Between the front and rear body covers of a delivery robot, a gap shows above each drive wheel. This part closes it and forms the visible wheel arch. Datum: the floor under the axle, on the robot's centreline; x outward, y along.
- Covers end at y = ±96; their sides lie at x = 251 to 252 and their tops at 197 high.
- It sits on a steel bridge, top at 195, x 176 to 246, with M4 threads at x = 184, y = ±75.
- A sheet neck stands at x = 195, its lower edge 198.5 high; screws inboard of it are hidden.
- The tyre, 170 across, ends at x = 246 and can rise 17 mm. The wheel's dished face, 124 across at x = 246, narrows to 98 at x = 259.
- A finger must reach a release handle, 8 thick, 58 from the axle along y and 160 high, and push it down and away from the middle, to 76 along y and 142 high. The handle ends at x = 242 and rises with the wheel.
- It carries no load but knocks from passing trolleys. Make 300 a year.

The gap needs a top and a side, which is one bend in a sheet. I use 1.9 mm 5052, laser-cut and folded, then powder-coated; it takes a knock and doesn't rust where the coat is chipped.

The part is 191 mm long and leaves 0.5 mm to each cover. Its top comes to 196.9 mm, level with the covers and 1.6 mm under the neck. Two 4.5 mm holes at x = 184 put the screws inside the neck, out of sight.

The side flange has its outer face at x = 252, in line with the covers, and its inner face 4 mm outside the tyre. The arch is cut 177 mm high over the middle 86 mm, which clears the dished face with the wheel fully raised. From there it slopes down to 146 mm near the ends. At the release handle the edge still lies about 168 mm high, so the 8 mm handle shows just below it. The higher middle of the arch lets a finger in beside the handle to push it down.

The part in CadQuery (millimetres):

```python
"""Arch trim; z = 0 is the bridge's top, 195 above the floor."""

import cadquery as cq

FRAME_T = 1.9
CLEAR = {2.2: 2.6, 2.9: 3.4, 3: 3.4, 4: 4.5, 5: 5.5, 6: 6.6, 8: 9}
ARCH = 96
ARCH_TOP_Z, ARCH_FLAT, ARCH_LOW_Z = 177, 43, 146
TRIM_X, TRIM_ROOT_X, TRIM_SCREW = 252, 176, (184, 75)
BRIDGE_Z = 195


def mirrored(half):
    """A whole outline from its half at +x."""
    return [*half, *((-x, y) for x, y in reversed(half) if x)]


y, bend_x = ARCH - 0.5, TRIM_X - 2 * FRAME_T

trim = (
    cq.Workplane("XZ")
    .moveTo(TRIM_ROOT_X, 0)
    .lineTo(bend_x, 0)
    .tangentArcPoint((bend_x + FRAME_T, -FRAME_T), relative=False)
    .lineTo(bend_x + FRAME_T, ARCH_LOW_Z - BRIDGE_Z)
    .lineTo(TRIM_X, ARCH_LOW_Z - BRIDGE_Z)
    .lineTo(TRIM_X, -FRAME_T)
    .tangentArcPoint((bend_x, FRAME_T), relative=False)
    .lineTo(TRIM_ROOT_X, FRAME_T)
    .close()
    .extrude(y, both=True)
)

screws = (
    cq.Workplane("XY")
    .pushPoints([(TRIM_SCREW[0], s * TRIM_SCREW[1]) for s in (1, -1)])
    .circle(CLEAR[4] / 2)
    .extrude(FRAME_T)
)

arch = (
    cq.Workplane("YZ")
    .workplane(offset=TRIM_X)
    .polyline(mirrored([(y - 1.5, ARCH_LOW_Z - BRIDGE_Z), (ARCH_FLAT, ARCH_TOP_Z - BRIDGE_Z)]))
    .close()
    .extrude(-FRAME_T)
)

result = trim.cut(screws).cut(arch)
```
